Each side of a stator coil needs insulation from the steel yoke above it and from the next coil, which may belong to another phase. Two of these parts serve one coil, the second turned end for end.

Datum is the coil side's outer top edge.
- The coil side is 5.9 mm wide and 13.7 mm high, and stands on an insulating flange. The steel pack is 102 mm long.
- The yoke is 1.8 mm above the datum edge, and 2.7 mm above the coil's inner edge.
- The neighbouring coil leans away at 30°. At the foot it is only 1.6 mm off, and its own liner shares that gap.

The supply is 200 to 230 V, class F, and coils reach about 140 °C. The yoke is lowered over the coils with the liners in place; varnish then fixes everything. 192,000 a year.

Two liners share 1.6 mm at the coil's foot, so a sheet suits better than a moulding. Aramid paper 0.25 mm thick takes class F heat and soaks up varnish. It is cut on a steel-rule die and folded once over a form.

The roof covers the full 5.9 mm of the coil's top. The wing is 13.75 mm long inside the fold, so it covers the coil's side to within 0.2 mm of the flange. With both wings in place, more than 1 mm stays free between them at the narrowest point.

The liner is 109 mm long, 3.5 mm past the steel at each end, because the pack's end edges are where a coil would most easily touch iron.

The fold has an outside radius of 0.5 mm. Even if it rides a paper's thickness above the coil, the roof leaves more than 1 mm to the yoke.

CAD program (CadQuery, mm):

```python
"""Slot liner. One on each side of a coil: its roof lies between coil and yoke, and its wing, on y = 0, between the phases."""

import cadquery as cq

STACK_L = 102
WIRE_W = 5.9
LINER_T, LINER_RIM, LINER_WING = 0.25, 3.5, 13.5
LINER_L, LINER_ROOF = STACK_L + 2 * LINER_RIM, WIRE_W - LINER_T

t = LINER_T
liner = (
    cq.Workplane("YZ")
    .moveTo(-LINER_ROOF - t, t)
    .lineTo(-t, t)
    .tangentArcPoint((t, -t), relative=False)
    .lineTo(t, -LINER_WING - t)
    .lineTo(0, -LINER_WING - t)
    .lineTo(0, -t)
    .tangentArcPoint((-t, 0), relative=False)
    .lineTo(-LINER_ROOF - t, 0)
    .close()
    .extrude(LINER_L / 2, both=True)
)

result = liner
```
